- Closes the fan end of a 250 W motor, holds the rear bearing and carries the fan cover.
- Datum: axis and the end face of the motor frame; distances run toward the fan.
- Frame: 127 mm outside, 123.2 mm bore. Four M5 tie bolts on a 110 mm circle clamp the shield on, first 9° below horizontal on the right seen from the fan.
- Bearing 6202: 35 mm across, from −7 to 4 mm. A wave washer behind it needs 2 mm and pushes with 90 N.
- Shaft: 15 mm, passes through.
- Fan: 112 mm across, starts at 16 mm.
- Cover: bore 139 mm, mouth at 6 mm; four M4 screws at 14 mm, at 45° to the horizontal. Cooling air must leave forward between cover and frame.
- 6,000 a year.

Bearing seat and frame spigot must share one axis, or the rotor rubs. A die casting in A380 gives the shape, and both diameters are then turned in one chucking. The spigot is 4 mm long, with 0.06 mm of play in the frame.

The bearing bore runs from −7.5 to 6 mm. It takes the bearing and 2 mm of pressed wave washer, whose 90 N bears on a wall 3 mm thick. The shaft passes through a hole of 16.4 mm or more.

Four lugs hold the cover away from the frame. Each is 11 mm wide, so most of the 6 mm ring gap stays open for air. They are 19 mm long and stand outside the fan's circle. The M4 threads run through about 7 mm of metal, enough for a short screw without a nut inside.

The part in CadQuery (millimetres):

```python
"""Rear shield."""

import cadquery as cq

M4 = 4
M5_CLEAR = 5.5
FRAME_END_X = 328
FRAME_R = 63.5
SHIELD_L, LUG_W, LUG_L = 9, 11, 19
FRAME_MOUTH_R = 61.6
SPIGOT_D, SPIGOT_L = 2 * FRAME_MOUTH_R - 0.06, 4
TIES = 4
TIE_R = 55
BEARING_OD = 35
BEARING_W = 11
REAR_BEARING_X = 321
WAVE_H = 2
COVER_R = 70.5
COVER_T = 1
COVER_SCREW_X = 342
COVER_SCREWS = (45, 135, 225, 315)


def outline(*corners):
    """A face through corners (x, y), or (x, y, fillet radius)."""
    points = [c[:2] for c in corners]
    sketch = cq.Sketch().polygon(points + points[:1])
    for x, y, radius in (c for c in corners if len(c) == 3):
        sketch = sketch.vertices(cq.selectors.NearestToPointSelector((x, y, 0))).fillet(radius).reset()
    return sketch


def turned(*corners):
    """A body about z, from its half section (r, z)."""
    return cq.Workplane("XZ").placeSketch(outline(*corners)).revolve(360, (0, 0, 0), (0, 1, 0))


mouth, floor = REAR_BEARING_X - FRAME_END_X - 1, REAR_BEARING_X + BEARING_W + WAVE_H - FRAME_END_X
spigot, bore, lug = SPIGOT_D / 2, BEARING_OD / 2, COVER_R - COVER_T
shield = turned((8.2, floor), (bore, floor), (bore, mouth + 0.5), (bore + 0.5, mouth), (21.5, mouth), (22.3, floor, 1.5),
                (57.6, floor, 1.5), (58.2, -SPIGOT_L), (spigot - 0.5, -SPIGOT_L), (spigot, 0.5 - SPIGOT_L), (spigot, 0),
                (FRAME_R, 0), (FRAME_R - 0.3, SHIELD_L, 3), (8.4, SHIELD_L))

# lugs for the fan cover
lugs = turned((lug - 8, 0), (lug + 0.05, 0), (lug - 0.2, LUG_L, 1), (lug - 7, LUG_L, 1)).intersect(
    cq.Workplane("XY")
    .polarArray(lug, COVER_SCREWS[0], 360, len(COVER_SCREWS))
    .rect(20, LUG_W)
    .extrude(LUG_L + 1, taper=1.5)
)
shield = shield.union(lugs)

ties = (
    cq.Workplane("XY", origin=(0, 0, mouth))
    .polarArray(TIE_R, -9, 360, TIES)
    .circle(M5_CLEAR / 2)
    .extrude(LUG_L - mouth)
)
shield = shield.cut(ties)

screw = cq.Workplane("YZ", origin=(COVER_R - 10, 0, COVER_SCREW_X - FRAME_END_X)).circle(M4 / 2).extrude(10)
for a in COVER_SCREWS:
    shield = shield.cut(screw.rotate((0, 0, 0), (0, 0, 1), a))

result = shield
```
